This is a hobby servo's middle body, for a 41.5 x 20.6 mm bay; heights are from its lower joint's centre, x lengthwise. It locates a 17 x 17 mm motor (x -10, front at 17.6, 5 mm boss, M1.6 threads at y ±5.5), two 1.5 mm gear pins (x -1, foot 17.6, gear seat 19.3; x -10.6, foot 22.3, seat 24.8), a 5 mm bore bearing under 86 N (x 10.3, underside 21.7), an 11 mm square sensor below it, 6.5 mm high (face 17.6, 4.6 mm collar, 3 mm shaft upward), a board (top 0.4), a 6 x 2.8 mm grommet neck (x 20.4), and covers at 0, whose lip rises to 0.5 inside the wall, and 22, with four 2 mm screws at 36.4 x 15.7 mm. The pinion reaches 20.4, driving a 15.7 mm wheel lowered down the first pin; a 16.1 mm wheel on the second starts at 20.45, and a 17.1 mm output wheel round the bearing at 22.8; 100,000 a year.

So many seats in one small body, at 100,000 a year, call for an injection moulding. PA6-GF30 is stiff enough to keep the gear axes in place with 1.1 mm walls.

A 1 mm deck separates the motor room from the gears. The second pin stands almost above the motor, so a 6.8 mm tower bridges the pinion. Its front is cut flat 1.05 mm from the motor's axis. That opens it toward the wheel and lets the wheel pass by 0.12 mm on its way down. Pin holes are 1.49 mm, for a press fit. At ±0.032 mm the widest would leave a pin loose, but the top cover still keeps it in.

The bearing sits on a hollow post with a 3.2 mm bore for the sensor's shaft. At its foot, 86 N x 4.35 mm would give about 24 MPa in bending; four ribs brace it there.

Two ribs with crush beads stop the sensor from turning, and two barbed clips hold it up. Windows in the deck above the barbs let the mould form them in a straight pull.

The ribs that guide the motor and seat the board start at 0.4, but the lower cover's lip reaches 0.5. At full length they would collide by 0.1 mm and hold the lower joint open. So the ribs' feet are cut back to 0.6 wherever they lie within 2 mm of the case's outside, which clears the lip by 0.1 mm; the 16 mm wide board still seats on what is left.

The part in build123d (millimetres):

```python
"""Middle case. Origin: the middle of the lower seam. The levels named below, such as DECK_TOP, count from 4.4 mm under it."""

import math
from collections import namedtuple
from build123d import *

LENGTH = 40.8
WIDTH = 20.1
CORNER = 1.2
DRAFT = 0.5
EDGE = 0.3
FINE_EDGE = 0.15
SEAM_BREAK = 0.1
WALL, COVER_WALL, INSIDE_R = 1.1, 1, 0.4
LIP = 0.7
UPPER_LIP = 0.7
LOWER_LIP = 0.5  # the bottom cover's, which stands inside this wall
LIP_GAP = 7.6
LEAD_IN = 0.3
FINE_LEAD_IN = 0.2
PLAY, END_FLOAT, PILOT_PLAY, GRIP = 0.1, 0.15, 0.04, 0.04
LOWER_SEAM = 4.4
UPPER_SEAM = 26.4
SCREW_PITCH = (36.4, 15.7)
SCREW_HOLE = 2.2
COLUMN_R = 2
Mesh = namedtuple("Mesh", "module pinion wheel centres shift addenda backlash")
Teeth = namedtuple("Teeth", "module count shift tip root thinning")
MOTOR_MESH = Mesh(0.3, 9, 51, centres=9, shift=0.4, addenda=(0.9, 1), backlash=0.06)
FIRST_MESH = Mesh(0.45, 8, 34, centres=9.6, shift=0.35, addenda=(0.9, 0.9), backlash=0.07)
OUTPUT_MESH = Mesh(0.7, 9, 23, centres=11.3, shift=0.1, addenda=(1.05, 0.7), backlash=0.04)
PRESSURE_ANGLE = 20
TIP_CLEARANCE = 0.3
ALPHA = math.radians(PRESSURE_ANGLE)


def involute(angle):
    return math.tan(angle) - angle


def teeth_of(mesh):
    """Pinion and wheel. The wheel takes the rest of the shift that the centres ask for, and each root clears the other's tips."""
    module, counts = mesh.module, (mesh.pinion, mesh.wheel)
    working = math.acos(module * sum(counts) * math.cos(ALPHA) / (2 * mesh.centres))
    shifts = mesh.shift, sum(counts) * (involute(working) - involute(ALPHA)) / (2 * math.tan(ALPHA)) - mesh.shift
    tips = [module * (count / 2 + shift + addendum) for count, shift, addendum in zip(counts, shifts, mesh.addenda)]
    return [Teeth(module, counts[k], shifts[k], tips[k], mesh.centres - tips[1 - k] - module * TIP_CLEARANCE, mesh.backlash / 2) for k in (0, 1)]


FIRST_PINION, SECOND_WHEEL = teeth_of(FIRST_MESH)
OUTPUT_X = 10.3
CENTRE_X = OUTPUT_X - OUTPUT_MESH.centres
MOTOR_X = CENTRE_X - MOTOR_MESH.centres
OUTER_X = CENTRE_X - FIRST_MESH.centres  # beyond the motor's axis, so that the first gear passes the tower on its way down
DECK_UNDER, DECK_TOP, PIN_STOP_HEIGHT = 22, 23, 1.5
PIN_HOLE = 1.49
PIN_BOSS_D = 3.2
OUTER_PIN_FOOT = 26.7
TOWER_D, TOWER_FRONT, TOWER_ROOF, TOWER_TOP = 6.8, 1.05, 25.1, 25.9
FIRST_FACE = 1.2
WHEEL_GAP = 0.35
WHEEL_ROOM = 0.3
FIRST_LEVEL = DECK_TOP + WHEEL_ROOM
SECOND_LEVEL = FIRST_LEVEL + FIRST_FACE + WHEEL_GAP
FIRST_SEAT = 23.7
SECOND_SEAT = 29.2
LOWER_BEARING, LOWER_BEARING_LEVEL = (5, 8, 2.5), 26.1
POST_D = 5.6
BRACE_ANGLES, BRACE_LENGTH, BRACE_HEIGHT = (-125, -45, 45, 125), 10.5, 2.5
MOTOR_D = 17
MOTOR_LENGTH = 17
MOTOR_BOSS_D = 5
MOTOR_SCREW_PITCH = 11
MOTOR_SCREW_HOLE = 1.8
MOTOR_SCREW_YS = [side * MOTOR_SCREW_PITCH / 2 for side in (-1, 1)]
MOTOR_REAR = DECK_UNDER - MOTOR_LENGTH
POT_SIZE = 11
POT_HEIGHT = 6.5
POT_COLLAR = 4.6
POT_COLLAR_HEIGHT = 0.8
POST_BORE = 3.2
POT_RIB_LENGTH, POT_RIB_HEIGHT, BEAD_R, BEAD_PITCH = 7, 3, 0.4, 5.6
CLIP_WIDTH, CLIP_THICKNESS, BARB, BARB_HEIGHT, BARB_LAND, BARB_PLAY, WINDOW = 4, 0.85, 0.35, 1.2, 0.2, 0.15, (4.4, 1.1)
POT_LEVEL = DECK_UNDER - POT_HEIGHT
BARB_LEVEL = POT_LEVEL - BARB_PLAY
MOTOR_GAP = 0.2
BOARD_TOP = MOTOR_REAR - MOTOR_GAP
RIB, RIB_XS, CRADLE_Y, LEDGE_X, LEDGE_Y = 0.9, (MOTOR_X + 6, 12), 5.6, 17.3, 7.3
NECK_WIDTH = 6
NECK_HEIGHT = 2.8
HANGING = (Align.CENTER, Align.CENTER, Align.MAX)
ONWARD = (Align.MIN, Align.CENTER)


def lean(height, angle=DRAFT):
    """How far a drafted wall leans over this height."""
    return height * math.tan(math.radians(angle))


def level(height, origin):
    """The plane at a level of the product, for a piece whose origin lies at another."""
    return Plane.XY.offset(height - origin)


def up(x, z, y=0):
    return Plane((x, y, z))


def down(x, z, y=0):
    return Plane((x, y, z), x_dir=(1, 0, 0), z_dir=(0, 0, -1))


def rounds(builder, z, radius):
    """The round edges of about this radius at this height."""
    edges = builder.edges().filter_by(GeomType.CIRCLE).filter_by_position(Axis.Z, z - 0.01, z + 0.01)
    return [edge for edge in edges if abs(edge.radius - radius) < 0.1]


def case_section(plane, inset=0.0):
    """The outline of the case, so far inside its widest."""
    with BuildSketch(plane) as section:
        RectangleRounded(LENGTH - 2 * inset, WIDTH - 2 * inset, max(CORNER - inset, INSIDE_R))
    return section.sketch


def corner_blocks(plane, radius):
    """Four blocks that fill the corners from outside, each rounded about its screw."""
    size = WIDTH / 2
    with BuildSketch(plane) as blocks:
        with GridLocations(SCREW_PITCH[0] - 2 * radius + size, SCREW_PITCH[1] - 2 * radius + size, 2, 2):
            RectangleRounded(size, size, radius)
    return blocks.sketch


def room(plane, inset, depth):
    """The drafted hollow between the walls and the four screw columns, open at the plane."""
    with BuildPart() as hollow:
        with BuildSketch(plane):
            Rectangle(LENGTH - 2 * inset, WIDTH - 2 * inset)
        extrude(amount=depth, taper=DRAFT)
        fillet(hollow.faces().sort_by(Axis(plane.origin, plane.z_dir))[-1].edges(), INSIDE_R)
        extrude(corner_blocks(plane, COLUMN_R), amount=depth, taper=-DRAFT, mode=Mode.SUBTRACT)
    return hollow.part


def seam_lip(plane, inset, height):
    """The lip that stands inside the next piece's wall, between its screw columns."""
    with BuildPart() as lip:
        extrude(case_section(plane, inset + PLAY), amount=height)
        chamfer(lip.edges().group_by(Axis.Z)[-1], FINE_LEAD_IN)
        extrude(case_section(plane, inset + PLAY + LIP), amount=height, mode=Mode.SUBTRACT)
        extrude(corner_blocks(plane, COLUMN_R + FINE_LEAD_IN), amount=height, mode=Mode.SUBTRACT)
    return lip.part


def wall_ribs(plane, reaches):
    """Ribs on both side walls, each pair in to its own y, and one on the end wall by the motor."""
    with BuildSketch(plane) as ribs:
        for x, inner in zip(RIB_XS, reaches):
            length = WIDTH / 2 - LIP - inner
            with Locations((x, 0)), GridLocations(0, 2 * inner + length, 1, 2):
                Rectangle(RIB, length)
        with Locations((LIP - LENGTH / 2, 0)):
            Rectangle(LENGTH / 2 - LIP - LEDGE_X, RIB, align=ONWARD)
    return ribs.sketch


def socket(plane, diameter, depth, lead_in=LEAD_IN, draft=0.0):
    """A round seat that runs along the plane's normal, with a lead-in at its mouth."""
    r = diameter / 2
    with BuildPart() as seat:
        with BuildSketch(Plane(plane.origin, x_dir=plane.x_dir, z_dir=-plane.y_dir)):
            Polygon((0, 0), (r + lead_in, 0), (r, lead_in), (r - lean(depth - lead_in, draft), depth), (0, depth), align=None)
        revolve(axis=Axis(plane.origin, plane.z_dir))
    return seat.part


SCREW_PLACES = [(i * SCREW_PITCH[0] / 2, j * SCREW_PITCH[1] / 2) for i in (-1, 1) for j in (-1, 1)]
UPPER_INSET = lean(UPPER_SEAM - LOWER_SEAM)


def clip_face(height):
    """Distance from the output axis to the inner face of a potentiometer clip, at this level."""
    return POT_SIZE / 2 + PLAY + lean(height - BARB_LEVEL)


def clip_windows():
    """The two openings in the deck above the barbs, down to their faces."""
    with BuildPart() as windows:
        with BuildSketch(level(BARB_LEVEL, LOWER_SEAM)):
            with Locations((OUTPUT_X, 0)), GridLocations(0, 2 * clip_face(BARB_LEVEL) - WINDOW[1], 1, 2):
                Rectangle(*WINDOW)
        extrude(amount=DECK_TOP - BARB_LEVEL, taper=-DRAFT)
    return windows.part


def lead_notch(plane):
    """Half of the grommet's notch in the end wall, from the lower seam along the plane's normal."""
    with BuildPart() as notch:
        with BuildSketch(plane):
            with Locations((LENGTH / 2, 0)):
                Rectangle(4 * WALL, NECK_WIDTH)
        extrude(amount=NECK_HEIGHT / 2, taper=DRAFT)
    return notch.part


def tower_section(plane):
    """A round about the motor's axis, with a flat front toward the first gear."""
    with BuildSketch(plane) as section:
        with Locations((MOTOR_X, 0)):
            Circle(TOWER_D / 2)
            with Locations((TOWER_FRONT, 0)):
                Rectangle(TOWER_D, TOWER_D, align=ONWARD, mode=Mode.SUBTRACT)
    return section.sketch


z = LOWER_SEAM
seam = level(z, z)
with BuildPart() as case:
    extrude(case_section(seam), amount=UPPER_SEAM - z, taper=DRAFT)
    chamfer([*case.edges().group_by(Axis.Z)[0], *case.edges().group_by(Axis.Z)[-1]], SEAM_BREAK)

    # Motor room below, sunk gear deck and lip above
    add(room(seam, WALL, DECK_UNDER - z), mode=Mode.SUBTRACT)
    add(lead_notch(seam), mode=Mode.SUBTRACT)
    add(room(down(0, UPPER_SEAM - z), UPPER_INSET + COVER_WALL + PLAY + LIP, UPPER_SEAM - DECK_TOP), mode=Mode.SUBTRACT)
    add(seam_lip(level(UPPER_SEAM, z), UPPER_INSET + COVER_WALL, UPPER_LIP))

    # Lip and wall make way for the second and output wheels
    with BuildSketch(level(UPPER_SEAM, z)):
        Rectangle(LENGTH, LIP_GAP)
        with Locations((OUTER_X, 0), (OUTPUT_X, 0)):
            Rectangle(LIP_GAP, WIDTH)
    extrude(amount=UPPER_LIP, mode=Mode.SUBTRACT)
    add(socket(down(OUTER_X, UPPER_SEAM - z), 2 * (SECOND_WHEEL.tip + WHEEL_ROOM), UPPER_SEAM - SECOND_LEVEL + WHEEL_GAP, SEAM_BREAK, DRAFT), mode=Mode.SUBTRACT)

    # Ribs that guide the motor in and seat the board, and holes for the motor's screws
    with BuildPart():
        extrude(wall_ribs(level(BOARD_TOP, z), (CRADLE_Y, LEDGE_Y)), amount=DECK_UNDER - BOARD_TOP, taper=-DRAFT)
        add(socket(up(MOTOR_X, BOARD_TOP - z), MOTOR_D + 2 * (lean(MOTOR_LENGTH) + PLAY), DECK_UNDER - BOARD_TOP, draft=DRAFT), mode=Mode.SUBTRACT)

        # Their feet are cut back over the bottom cover's lip
        lip_room = WALL + LIP + 2 * PLAY
        with BuildSketch(level(BOARD_TOP, z)):
            Rectangle(LENGTH, WIDTH)
            Rectangle(LENGTH - 2 * lip_room, WIDTH - 2 * lip_room, mode=Mode.SUBTRACT)
        extrude(amount=z + LOWER_LIP + PLAY - BOARD_TOP, mode=Mode.SUBTRACT)
    for y in MOTOR_SCREW_YS:
        add(socket(down(MOTOR_X, DECK_TOP - z, y), MOTOR_SCREW_HOLE, DECK_TOP - DECK_UNDER, SEAM_BREAK), mode=Mode.SUBTRACT)

    # Tower of the outer pin: it bridges the motor pinion and is open toward the first gear
    extrude(tower_section(level(DECK_TOP, z)), amount=TOWER_TOP - DECK_TOP)
    add(socket(up(MOTOR_X, DECK_UNDER - z), MOTOR_BOSS_D + PILOT_PLAY, TOWER_ROOF - DECK_UNDER, FINE_LEAD_IN), mode=Mode.SUBTRACT)

    # Bosses of the two gear pins; the centre pin passes through the deck and stops on a cross rib beside the motor
    with Locations((CENTRE_X + RIB / 2 - PLAY, 0, DECK_UNDER - z)):
        Box(RIB, WIDTH - WALL, PIN_STOP_HEIGHT, align=HANGING)
    for x, foot, top, pin_foot in ((CENTRE_X, DECK_TOP, FIRST_SEAT, DECK_UNDER), (OUTER_X, TOWER_TOP, SECOND_SEAT, OUTER_PIN_FOOT)):
        with BuildSketch(level(foot, z)):
            with Locations((x, 0)):
                Circle(PIN_BOSS_D / 2)
        extrude(amount=top - foot, taper=DRAFT)
        add(socket(down(x, top - z), PIN_HOLE, top - pin_foot, FINE_EDGE), mode=Mode.SUBTRACT)

    # Hollow post of the lower bearing, braced to the walls, with the potentiometer's pilot under it
    seat, post_top = LOWER_BEARING[0] / 2, LOWER_BEARING_LEVEL + LOWER_BEARING[2]
    with BuildSketch(Plane.XZ.shift_origin((OUTPUT_X, 0, -z))):
        Polygon((0, DECK_TOP), (POST_D / 2 + lean(LOWER_BEARING_LEVEL - DECK_TOP), DECK_TOP), (POST_D / 2, LOWER_BEARING_LEVEL), (seat, LOWER_BEARING_LEVEL),
                (seat, post_top - LEAD_IN), (seat - LEAD_IN, post_top), (0, post_top), align=None)
    revolve(axis=Axis((OUTPUT_X, 0, 0), (0, 0, 1)))
    fillet(rounds(case, DECK_TOP - z, POST_D / 2), EDGE)
    with BuildSketch(level(DECK_TOP, z)):
        with Locations([Pos(OUTPUT_X, 0) * Rot(Z=angle) for angle in BRACE_ANGLES]):
            Rectangle(BRACE_LENGTH, RIB, align=ONWARD)
    extrude(amount=BRACE_HEIGHT)
    add(socket(up(OUTPUT_X, DECK_UNDER - z), POT_COLLAR + PILOT_PLAY, POT_COLLAR_HEIGHT + END_FLOAT), mode=Mode.SUBTRACT)
    add(socket(up(OUTPUT_X, DECK_UNDER - z), POST_BORE + 2 * lean(post_top - DECK_UNDER), post_top - DECK_UNDER, draft=DRAFT), mode=Mode.SUBTRACT)

    # Two ribs with crush beads keep the potentiometer from turning, two clips hold it up
    with BuildSketch(Plane.XZ.shift_origin((OUTPUT_X, 0, DECK_UNDER - z))):
        face = POT_SIZE / 2 + PLAY
        Polygon((face, 0), (face, LEAD_IN - POT_RIB_HEIGHT), (face + LEAD_IN, -POT_RIB_HEIGHT), (face + RIB, -POT_RIB_HEIGHT), (face + RIB, 0), align=None)
        mirror(about=Plane.YZ)
    extrude(amount=POT_RIB_LENGTH / 2, both=True)
    with BuildPart() as beads:
        with Locations((OUTPUT_X, 0, DECK_UNDER - z)), GridLocations(POT_SIZE + 2 * (BEAD_R - GRIP), BEAD_PITCH, 2, 2):
            Cylinder(BEAD_R, POT_RIB_HEIGHT - 2 * LEAD_IN, align=HANGING)
        chamfer(beads.edges().group_by(Axis.Z)[0], FINE_LEAD_IN)
    with BuildPart():
        foot, face, barb = BARB_LEVEL - BARB_HEIGHT, clip_face(BARB_LEVEL), POT_SIZE / 2 - BARB
        with BuildSketch(level(foot, z)):
            with Locations((OUTPUT_X, 0)):
                Rectangle(CLIP_WIDTH, 2 * (face + CLIP_THICKNESS))
        extrude(amount=DECK_UNDER - foot, taper=-DRAFT)
        with BuildSketch(Plane.YZ.shift_origin((0, 0, -z))):
            side = [(face + LEAD_IN, foot), (barb, BARB_LEVEL - BARB_LAND), (barb, BARB_LEVEL), (face, BARB_LEVEL), (clip_face(DECK_UNDER), DECK_UNDER)]
            Polygon(*side, *[(-y, h) for y, h in reversed(side)], align=None)
        extrude(amount=LENGTH / 2, mode=Mode.SUBTRACT)
    add(clip_windows(), mode=Mode.SUBTRACT)

    # Screw holes, cored from both ends
    half = (UPPER_SEAM - z) / 2
    for x, y in SCREW_PLACES:
        for mouth in (up(x, 0, y), down(x, UPPER_SEAM - z, y)):
            add(socket(mouth, SCREW_HOLE + lean(half), half, SEAM_BREAK, DRAFT), mode=Mode.SUBTRACT)

result = case.part
```
